- Holds a fork sensor on the side of a linear slide, where a flag on the carriage passes through it. Its place along the slide is set at installation.
- Datum: the base's side face, and the module's underside.
- The side face has a T-slot 27.5 high, with a 3.5 opening, a 1.5 lip and room for M3 nuts to 6 deep.
- The flag's middle runs 11.7 from the side face, and its lower edge is 30 high.
- The sensor has two 3.4 holes, 19 apart, in ears 3 thick. The middle of its slot is 6.7 from the back of the ears, and its floor 10 above the holes.
- The sensor weighs 15 g; no other load.
- 1800 a year.

The flag runs 11.7 from the wall and the sensor needs 6.7 of that, so the bracket is a flat plate exactly 5 thick. No bend is needed, and no bend can put the fork out of line. It is laser cut from S235 and zinc plated, with the four holes drilled in a jig.

The sensor's holes go 18 high. The floor of its slot is then at 28, which leaves 2 mm under the flag. They are tapped M3, since nobody can reach a nut behind the plate.

Two plain 3.4 holes, also 19 apart, lie at 27.5 in line with the T-slot. Two screws keep the bracket square to the travel, and slackening them lets it slide to any place. An M3 × 10 screw passes plate, lip and nut and still ends inside the slot.

The outline is 28 by 19.5, just enough round the four holes, with 2 mm corners.

The part in build123d (millimetres):

```python
"""Sensor bracket, lying on its back: z = 0 is the base's side face, and y is the height above the module's underside."""

from build123d import *

CLEAR = {3: 3.4, 4: 4.5, 5: 5.5, 6: 6.6}
SLOT_Z = (8.5, 27.5)
BRACKET_W, BRACKET_Z, BRACKET_T, BRACKET_R = 28, (13, 32.5), 5, 2
SENSOR_Z = 18
SENSOR_PITCH = 19


def bracket_outline():
    with BuildSketch() as outline:
        with Locations((0, sum(BRACKET_Z) / 2)):
            RectangleRounded(BRACKET_W, BRACKET_Z[1] - BRACKET_Z[0], BRACKET_R)
    return outline.sketch


with BuildPart() as bracket:
    extrude(bracket_outline(), amount=BRACKET_T)
    for height, d in ((SLOT_Z[1], CLEAR[3]), (SENSOR_Z, 3)):
        with Locations(*[(s * SENSOR_PITCH / 2, height) for s in (1, -1)]):
            Hole(d / 2)

result = bracket.part
```
